A drone's battery slides into a tunnel in a two-part case. This upper half must close it and keep the contents still through crashes. In mm: y back from the case's front, z up from its underside, x right.

- Lower half: joint at z 7.5, flat and welded to this half; 34 wide, 75 long.
- Tunnel roof: z 15.3. The tunnel's sides are open behind y 56.5 for fingers, and both halves have grip ribs there.
- Cell: top z 12.25, y 18 to 68, with a 2.5 foam pad on top and 2 foam pads at each end.
- The cell's tabs leave forward at z 7.75; a sensor's thin leads cross above them in the middle.
- Circuit board: top z 5.9; pegs 1.6 thick rise through it to z 7.5 at (−13, 3.4) and (7, 3.4).
- Contact socket on the board: 10 wide, 7 deep, top z 9.1, at the front.
- USB-C: right side, y 7.3, z 7.5; charge lamp y 13.7.
- A latch tongue below, tip y 70.6, inner face z 1.5, may rise only 1.6 there.
- 50,000 a year.

This half has to hold things down, so most of its features hang from the roof. It is ABS with 1 mm walls, and its top at z 15 leaves 0.3 mm under the tunnel's roof. The foam on the cell is squeezed from 2.5 mm to 1.75 mm, which stops rattling without hard pressure on the pouch.

Two walls, 53 mm apart, hold the 50 mm cell between its end pads. The front one stops 0.6 mm above the tabs and has a gap for the sensor's leads. The rear one reaches past the joint to z 3.1. There it also stops the latch tongue, before a hard push can drive it into the cell.

Two bored posts slip over the lower half's pegs. They line up the halves and clamp the board in one go. Short ribs tie them to the front wall. Another rib ends at z 9.1 and keeps the contact socket from lifting when the case is pushed home. The side openings are half in each part, so no slides are needed.

The halves are welded by ultrasound. Between two flat rims, 1 mm wide, such a weld would be weak and uneven, and can't be trusted in a crash. So a ridge runs along the middle of this half's rim, 0.3 mm high and 0.6 mm wide at its foot. It melts, and the rims close. The ridge leaves out the openings and the short piece of rim between the charge lamp and the USB-C socket, where its melt could run into them.

CAD program (build123d, mm):

```python
"""Pack upper. Here y points forward and the case's front is at y 13; its underside is at z 6.7."""

import math
from build123d import *

SMOOTH = -1
WALL = 1.0
SKIN = 1.2  # the walls at the cell's ends
DRAFT = math.tan(math.radians(1))
SLIGHT = math.tan(math.radians(0.6))  # draft of posts, ribs and bores
BELLY_Z = 5.6
DECK_Z = 22  # the tunnel's roof
ENTRY = 0.3  # lead-in of the walls at the cell's ends
PACK_W, PACK_Z, PACK_TOP_Z, PACK_FRONT_Y, PACK_REAR_Y = 34, BELLY_Z + WALL + 0.1, DECK_Z - 0.3, 13, -62
PACK_SPLIT_Z = (PACK_Z + PACK_TOP_Z) / 2
CELL, CELL_Y, CELL_Z = (30, 50, 9), -30, PACK_Z + 3.25
BAY_L = 53
BAY_FRONT_Y, BAY_REAR_Y, TAB_Z = CELL_Y + BAY_L / 2, CELL_Y - BAY_L / 2, CELL_Z + CELL[2] / 2
PACK_BOARD = (31.6, 13.8, 1)
PACK_PEGS = [(-13, 9.6), (7, 9.6)]
SOCKET, USB_Y, CHARGE_LAMP_Y = (10, 7, 3.2), 5.7, -0.7
PACK_BOARD_Z = PACK_SPLIT_Z - SOCKET[2] / 2 - PACK_BOARD[2]
LATCH_T = 1.5
LATCH_ROOT_Y = -37
LATCH_TIP_Y = -57.6
LATCH_LIFT = 4.4
LATCH_STOP_Z = PACK_Z + LATCH_T + (LATCH_ROOT_Y - LATCH_TIP_Y) * math.tan(math.radians(LATCH_LIFT))
GRIP_RIBS_Y, GRIP_H, GRIP_L = (-48, -51, -54), 0.7, 4.4
PACK_PEG_D = 1.6
RIDGE_W, RIDGE_H, RIDGE_TIP = 0.6, 0.3, 0.04  # the rim's ridge, which melts in the ultrasonic weld
SUB = Mode.SUBTRACT


def both(half):
    """A whole outline from its right half."""
    return list(half) + [(-p[0], *p[1:]) for p in reversed(half) if p[0]]


def oblong(width, length, radius=0, x=0, y=0):
    return [(x + i * width / 2, y + j * length / 2, radius) for i, j in ((1, 1), (1, -1), (-1, -1), (-1, 1))]


def outline(corners, inset=0.0):
    """The closed wire through the corners, with every side moved in by inset."""
    kinds = [c[2] if len(c) > 2 else 0 for c in corners]
    first = next(k for k, kind in enumerate(kinds) if kind != SMOOTH)
    kinds, spots = kinds[first:] + kinds[:first], [Vector(*c[:2]) for c in corners[first:] + corners[:first]]
    sense = math.copysign(1, sum(a.cross(b).Z for a, b in zip(spots, spots[1:] + spots[:1])))
    runs = []
    for a, b, c, kind in zip(spots[-1:] + spots[:-1], spots, spots[1:] + spots[:1], kinds):
        come, go = (b - a).normalized(), (c - b).normalized()
        across = Vector(0, 0, sense).cross(come + go) / (1 + come.dot(go))
        spot, bend = b + across * inset, math.copysign(1, come.cross(go).Z * sense)
        if kind == SMOOTH:
            runs[-1].append(spot)
        elif kind == 0:
            runs += [[spot]] if not runs else [runs.pop() + [spot], [spot]]
        else:
            radius = max(kind - bend * inset, 0.2)
            leg = radius * math.sqrt(across.length ** 2 - 1)
            arc = (spot - come * leg, spot + across.normalized() * bend * radius * (across.length - 1), spot + go * leg)
            runs += ([] if not runs else [runs.pop() + [arc[0]]]) + [arc, [arc[2]]]
    runs[-1].append(runs[0][0])
    return Wire([Edge.make_three_point_arc(*r) if isinstance(r, tuple) else Edge.make_line(*r) if len(r) == 2 else Edge.make_spline(r) for r in runs])


def prism(corners, *levels):
    """An outline carried up through levels of (height, inset)."""
    return Solid.make_loft([Pos(0, 0, z) * outline(corners, inset) for z, inset in levels], ruled=True)


def drafted(corners, root_z, tip_z, draft=DRAFT):
    """An outline that narrows from root_z to tip_z."""
    return prism(corners, *sorted([(root_z, 0), (tip_z, abs(tip_z - root_z) * draft)]))


def post(x, y, root_z, tip_z, d, draft=SLIGHT):
    """A round boss or core pin, d across at its tip and wider toward its root."""
    height = abs(tip_z - root_z)
    seat = Plane((x, y, root_z), x_dir=(1, 0, 0), z_dir=(0, 0, tip_z - root_z))
    return Solid.make_cone(d / 2 + height * draft, d / 2, height, seat) if draft else Solid.make_cylinder(d / 2, height, seat)


def hole(x, y, z0, z1, d):
    return post(x, y, z0, z1, d, 0)


def block(x0, x1, y0, y1, z0, z1):
    return Solid.make_box(x1 - x0, y1 - y0, z1 - z0, Plane((x0, y0, z0)))


def sides(shape):
    return [shape, shape.mirror(Plane.YZ)]


def across(corners, x0, x1):
    """A side view of (y, z), carried from x0 to x1."""
    return Solid.extrude(Plane.YZ.offset(x0) * Face(outline(corners)), (x1 - x0, 0, 0))


PACK_PLAN = both([(PACK_W / 2, PACK_FRONT_Y, 2.6), (PACK_W / 2, PACK_REAR_Y + 2, 4), (0, PACK_REAR_Y, SMOOTH)])


def pack(inset, side):
    """One half of the pack's case as a solid; side is -1 for the lower, 1 for the upper."""
    far, bevel = (PACK_TOP_Z, 0.8) if side > 0 else (PACK_Z, 2)
    return prism(PACK_PLAN, *sorted([(PACK_SPLIT_Z, inset), (far - side * (bevel + 0.42 * inset), 0.1 + inset), (far - side * inset, bevel + 0.1 + 0.42 * inset)]))


def weld_ridge():
    """It runs along the middle of the rim, and leaves out the land between the charge lamp and the USB-C socket."""
    flank = lambda way: prism(PACK_PLAN, (PACK_SPLIT_Z - RIDGE_H, (WALL + way * RIDGE_TIP) / 2), (PACK_SPLIT_Z, (WALL + way * RIDGE_W) / 2))
    return flank(-1).cut(flank(1), block(PACK_W / 2 - 1.3, PACK_W / 2 + 1, CHARGE_LAMP_Y - 1, USB_Y, PACK_SPLIT_Z - 1, PACK_SPLIT_Z + 1))


def pack_windows():
    """For the contact socket in front, and for the USB-C socket and the charge lamp on the right."""
    half, flank = SOCKET[2] / 2, Plane.YZ.offset(PACK_W / 2 - 1.3)
    return [block(-SOCKET[0] / 2 - 0.1, SOCKET[0] / 2 + 0.1, PACK_FRONT_Y - 1.3, PACK_FRONT_Y + 1, PACK_SPLIT_Z - half - 0.1, PACK_SPLIT_Z + half + 0.1),
            flank * prism(oblong(9.6, 3.8, 1.2, USB_Y, PACK_SPLIT_Z), (0, 0), (2, 0)), flank * hole(CHARGE_LAMP_Y, PACK_SPLIT_Z, 0, 2, 1.4)]


def grip_ribs(side):
    return [piece for y in GRIP_RIBS_Y for piece in sides(drafted(oblong(2 * GRIP_H, 1.4, 0.5, PACK_W / 2, y), PACK_SPLIT_Z, PACK_SPLIT_Z + side * GRIP_L))]


def bay_wall(face_y, root_z, tip_z, half_width=PACK_W / 2):
    """A wall at one end of the cell, with a lead-in for the foam."""
    out, up, lean = math.copysign(1, face_y - CELL_Y), math.copysign(1, tip_z - root_z), abs(tip_z - root_z) * SLIGHT
    corners = [(-lean, root_z), (0, tip_z - up * 1.5), (ENTRY, tip_z), (SKIN, tip_z), (SKIN + lean, root_z)]
    return across([(face_y + out * y, z) for y, z in corners], -half_width, half_width)


ceiling, board_top = PACK_TOP_Z - WALL, PACK_BOARD_Z + PACK_BOARD[2]
with BuildPart() as room:
    add(pack(WALL, 1))
    add(bay_wall(BAY_FRONT_Y, PACK_TOP_Z, TAB_Z + 0.6) - drafted(oblong(3, 4, 0, 0, BAY_FRONT_Y), TAB_Z, PACK_TOP_Z), mode=SUB)  # the tabs pass under it, the thermistor's leads through it
with BuildPart() as case:
    add([pack(0, 1), *grip_ribs(1)])
    add(room.part, mode=SUB)
    reach = prism(oblong(PACK_W, 6, 0, 0, BAY_REAR_Y), (LATCH_STOP_Z, WALL + 0.6), (PACK_SPLIT_Z, WALL + 0.35)) + pack(WALL / 2, 1)
    add(bay_wall(BAY_REAR_Y, ceiling, LATCH_STOP_Z) & reach)  # it reaches into the lower half, and is the latch's stop
    add(drafted(oblong(6, 1.1, 0, 0, PACK_FRONT_Y - 4.5), ceiling, PACK_SPLIT_Z + SOCKET[2] / 2, SLIGHT))  # holds the socket down
    add([post(*spot, ceiling, board_top, PACK_PEG_D + 1.9) for spot in PACK_PEGS])  # and these the board on its pegs
    add([drafted(oblong(2.6, 1.8, 0, x, PACK_FRONT_Y - 1.5), ceiling, PACK_SPLIT_Z, SLIGHT) for x, y in PACK_PEGS])  # tied to the wall, they leave no thin steel
    add([post(*spot, board_top, ceiling - 2, PACK_PEG_D - 0.05) for spot in PACK_PEGS], mode=SUB)
    add(weld_ridge())
    add(pack_windows(), mode=SUB)

result = case.part
```
